- Back half of a toy robot's head, which a child turns by hand ±30° on the neck.
- Datum: on the neck axis, 226.5 mm above the floor.
- Neck seat: a 12.4 mm bore from 1.1 mm above the datum to 3.2 mm below it, split between two torso shells that close round the neck. A 10 x 1.5 mm O-ring rubs in it, 1.6 mm below the datum.
- Stop rib in the rear torso shell: 7.4 to 9.8 mm right of the axis, tip 8.7 mm behind the seam, 0.9 to 6 mm below the datum.
- Front half: meets this one in the plane of the neck axis. Its outline there is 54 mm over the ear pads and reaches 43 mm up. It has a tongue 1 mm high, 0.90 to 1.66 mm in from the outer surface, and bosses for 2.3 x 8 screws 38.5 mm up on the axis and 13.5 mm up at ±14.5 mm.
- Two 0.9 mm wires rise through the neck.
- Indoor toy, dropped often; 100,000 a year.

The neck has to turn, grip and stay in, so I mould half of a neck peg straight onto the shell; the front half brings the other half. The shank is 12.1 mm across in the 12.4 mm bore. Its groove is 10 mm across, so the O-ring is squeezed from 1.5 to 1.2 mm and holds the pose. Below the seat a 17.6 mm flange keeps the head from being pulled off, and a lug on it meets the stop rib. A 6.4 mm bore lets the wires through.

The shell is ABS, injection moulded, with 1.7 mm walls. Everything opens toward the seam or the back, so a plain two-plate mould makes it. Three 5 mm wells sink the screw heads and leave a 2 mm floor, so 6 mm of each screw reaches into the front half. A 1.06 mm deep rebate takes the tongue and lines up the seam.

The part in CadQuery (millimetres):

```python
"""Head rear, drawn from behind: X to the robot's right, Y up, Z rearward from the seam. The origin lies on the floor, 226.5 below the brief's datum; names in _Z are heights, along Y."""

import math
import cadquery as cq

WALL = 1.7
DRAFT = 0.6  # bosses, ribs and wells
LIP_HEIGHT, LIP_OUTER, LIP_PLAY = 1, 0.84, 0.06  # stepped seam
DEEP = 42  # further than any wall lies from its seam
NECK_SEAT_Z = 226.5
HEAD = [(227.5, 0, 0), (228.5, 20.5, 4), (234, 24.5, 12), (250, 25, 36), (265.5, 18, 17), (271.5, 0, 30)]
EAR_Z, EAR = 244.5, [(15, 0, 0), (16, 9.5, 2), (25.5, 8, 2.5), (27, 0, 0)]
WELL_D, WELL_FLOOR, TUBE_D, CLEAR_D = 5, 2, 7.3, 2.6
HEAD_SCREWS = [(0, 265), (14.5, 240), (-14.5, 240)]
SMALL_RING = 10
SQUEEZED, PEG_PLAY, GROOVE = 1.2, 0.15, 2.1
SEAT, FLANGE, FLANGE_RISE, PEG_WALL = 3.2, 2.4, 2.6, 1.8
LUG_RISE = 3
LUG_HALF = 3.2
RUNNING = 0.2


def tan(degrees):
    return math.tan(math.radians(degrees))


def half_outline(profile, inset=0.0):
    """Half an outline, through corners (along, radius, corner) from axis to axis, drawn in by inset."""
    around = [profile[1], *profile, profile[-2]]
    points = [cq.Vector(s, r) for s, r, _ in around]
    points[0] = cq.Vector(points[0].x, -points[0].y)
    points[-1] = cq.Vector(points[-1].x, -points[-1].y)
    ways = [(b - a).normalized() for a, b in zip(points, points[1:])]
    bends = []
    for point, before, after, (_, r, corner) in zip(points[1:-1], ways, ways[1:], profile):
        point = point + cq.Vector(before.y + after.y, -before.x - after.x) * (inset / (1 + before.dot(after)))
        turn = before.getAngle(after)
        radius = corner - inset if corner else 0
        cut = radius * math.tan(turn / 2)
        start, end = point - before * cut, point + after * cut
        if r == 0:  # a round tip ends on the axis
            end = cq.Vector(point.x - radius * (1 / math.cos(turn / 2) - 1), 0)
        bends.append((start, end, radius))
    half = cq.Workplane("XY").moveTo(bends[0][0].x, 0)
    for start, end, radius in bends[1:]:
        half = half.lineTo(start.x, start.y)
        if radius:
            half = half.tangentArcPoint((end.x, end.y), relative=False)
    return half.close()


def turned(half):
    """Half a body of revolution, behind the seam."""
    return half.revolve(180, (0, 0), (1, 0))


def slab(half):
    """The whole outline on the seam, as deep as the rebate."""
    return half.extrude(LIP_HEIGHT + LIP_PLAY + 0.5).mirror("XZ", union=True)


def head_bodies(form, inset=0.0):
    """Head and ears in one, each formed from its half outline."""
    head = form(half_outline(HEAD, inset)).rotate((0, 0, 0), (0, 0, 1), 90)
    ear = form(half_outline(EAR, inset)).translate((0, EAR_Z, 0))
    return head.union(ear).union(ear.mirror("YZ"))


def posts(spots, diameter, tip):
    """Round bosses: the diameter holds at the tip, and grows toward the root."""
    length = DEEP - tip
    cone = cq.Solid.makeCone(diameter / 2, diameter / 2 + length * tan(DRAFT), length, cq.Vector(0, 0, tip))
    return cq.Workplane("XY").pushPoints(spots).eachpoint(lambda place: cone.moved(place))


# The place of the neck joint: X runs along its axis into the seat, Y along the lug.
NECK = cq.Plane(origin=(0, NECK_SEAT_Z, 0), xDir=(0, -1, 0), normal=(0, 0, 1))
NECK_ROOT = -2


def peg_profile(ring, root):
    """Shank, ring groove and flange; the cones of the flange are its draft."""
    seat_radius = ring / 2 + SQUEEZED
    shank, flange = seat_radius - PEG_PLAY, seat_radius + FLANGE_RISE
    g0, g1, f0, f1 = (SEAT - GROOVE) / 2, (SEAT + GROOVE) / 2, SEAT + RUNNING, SEAT + RUNNING + FLANGE
    return [(root, shank), (g0 - 0.05, shank), (g0 + 0.05, ring / 2), (g1 - 0.05, ring / 2), (g1 + 0.05, shank), (f0, shank), (f0 + 0.15, flange), (f1 - 0.15, flange), (f1 + 0.25, 0)]


stop_lug = (
    cq.Workplane(NECK)
    .moveTo(SEAT + RUNNING + 0.25, SMALL_RING / 2 + SQUEEZED)
    .rect(FLANGE - 0.5, FLANGE_RISE + LUG_RISE, centered=False)
    .extrude(LUG_HALF, taper=1)
)

# Half a peg, moulded on the shell.
peg = (
    cq.Workplane(NECK)
    .polyline([(NECK_ROOT, 0), *peg_profile(SMALL_RING, NECK_ROOT)])
    .close()
    .revolve(180, (0, 0), (1, 0))
    .union(stop_lug)
)

peg_bore = (
    cq.Workplane("XZ", origin=(0, NECK_SEAT_Z - NECK_ROOT + 2, 0))
    .circle(SMALL_RING / 2 - PEG_WALL)
    .extrude(64)
)

room = head_bodies(turned, WALL).cut(posts(HEAD_SCREWS, TUBE_D, 0))
rebate = head_bodies(slab, LIP_OUTER).cut(head_bodies(slab, WALL + 0.15)).translate((0, 0, -0.5))

# Counterbores that take the screw heads, and the holes through their floors.
wells = posts(HEAD_SCREWS, WELL_D, WELL_FLOOR)
screw_holes = (
    cq.Workplane("XY", origin=(0, 0, -2))
    .pushPoints(HEAD_SCREWS)
    .circle(CLEAR_D / 2)
    .extrude(WELL_FLOOR + 3)
)

result = (
    head_bodies(turned)
    .union(peg)
    .cut(room)
    .cut(rebate)
    .cut(peg_bore)
    .cut(wells)
    .cut(screw_holes)
)
```
